Two drone batteries, 7 kg together and loaded to 2 g, stand on this floor between four leaning struts. From its centre, brackets under it take M3 screws at x ±77, y ±139.3 and ±153.3 mm; box posts stand at x -115 and 131.8, y ±95.3; two aluminium angles, 182 mm long in y, bolt on at x ±120, y ±84; and 20 mm straps pass through at x ±70, y ±72. The struts' inner sides are 168 mm from the centre in y. Low weight matters most, the maker has sheet but no carbon fibre, and 200 are needed yearly.

The floor is a flat piece with many holes, so it is routed from 2 mm phenolic laminate. It measures 274 x 326 mm, which takes in every fixing and stays almost 5 mm clear of the struts.

At 2 g each bracket carries 35 N. Even with no help from the angles, half the slotted floor sees at most 35 × 139 / 67 mm³, or about 73 MPa, at its middle, against roughly 100 MPa for the laminate. The bolted angles add stiffness.

Thirty round-ended slots, 30 x 12 mm, save weight. They stay within 49 mm of the centre in x, so the strips in line with the brackets remain solid except for the strap slots. Those are 25 x 4 mm, to pass the 20 mm webbing freely. The corners are rounded to 32 mm, and all screw holes are 3.2 mm.

CAD program (CadQuery, mm):

```python
"""Battery floor."""

import math
import cadquery as cq

M3_CLEAR = 3.2
PLATE_T, PANEL_T = 2, 1.5  # stock sheet
LEG_LEAN, STRUT_X, SKID_Y = 20, 77, 297
SLEEVE_D = 40
SKID_Z = SLEEVE_D / 2
TRAY_Z = 344  # underside of the floor
TRAY_L, TRAY_W, TRAY_R = 274, 326, 32
BRACKET_T = 12
BRACKET_SCREWS = (-28, -42)
BRACKET_Z = TRAY_Z - BRACKET_T / 2
BOX_END = 135
BOX_W = 200
PACK_L = 220
BOX_POST = 6.35  # 1/4 inch square bar
BOX_POST_XS, BOX_POST_Y = (-115, BOX_END - BOX_POST / 2), (BOX_W - BOX_POST) / 2 - PANEL_T
PACK_STOP_X = PACK_L / 2 + 1
PACK_STOP_SCREWS = [(9, y) for y in (-84, 84)]
TRAY_SLOT_L, TRAY_SLOT_W, TRAY_SLOT_GRID = 30, 12, (17, 36, 6, 5)  # pitches and counts
STRAP_X = 70
STRAP_Y = 72
STRAP_SLOT_L = 25
STRAP_SLOT_W = 4
SIGNS = (-1, 1)


def tan(degrees):
    return math.tan(math.radians(degrees))


def strut_y(z):
    """How far a strut's axis lies from the centre at that height."""
    return SKID_Y - (z - SKID_Z) * tan(LEG_LEAN)


BRACKET_HOLES = [(i * STRUT_X, j * (strut_y(BRACKET_Z) + out)) for j in SIGNS for i in SIGNS for out in BRACKET_SCREWS]
BOX_POSTS = [(x, j * BOX_POST_Y) for x in BOX_POST_XS for j in SIGNS]
PACK_STOP_HOLES = [(i * (PACK_STOP_X + x), y) for i in SIGNS for x, y in PACK_STOP_SCREWS]

floor = (
    cq.Workplane("XY")
    .box(TRAY_L, TRAY_W, PLATE_T, centered=(True, True, False))
    .edges("|Z")
    .fillet(TRAY_R)
    .faces(">Z")
    .workplane(origin=(0, 0, PLATE_T))
    .rarray(*TRAY_SLOT_GRID)
    .slot2D(TRAY_SLOT_L, TRAY_SLOT_W, 90)
    .cutThruAll()
    .rarray(2 * STRAP_X, 2 * STRAP_Y, 2, 2)
    .slot2D(STRAP_SLOT_L, STRAP_SLOT_W)
    .cutThruAll()
    .pushPoints(BRACKET_HOLES + BOX_POSTS + PACK_STOP_HOLES)
    .hole(M3_CLEAR)
)

result = floor
```
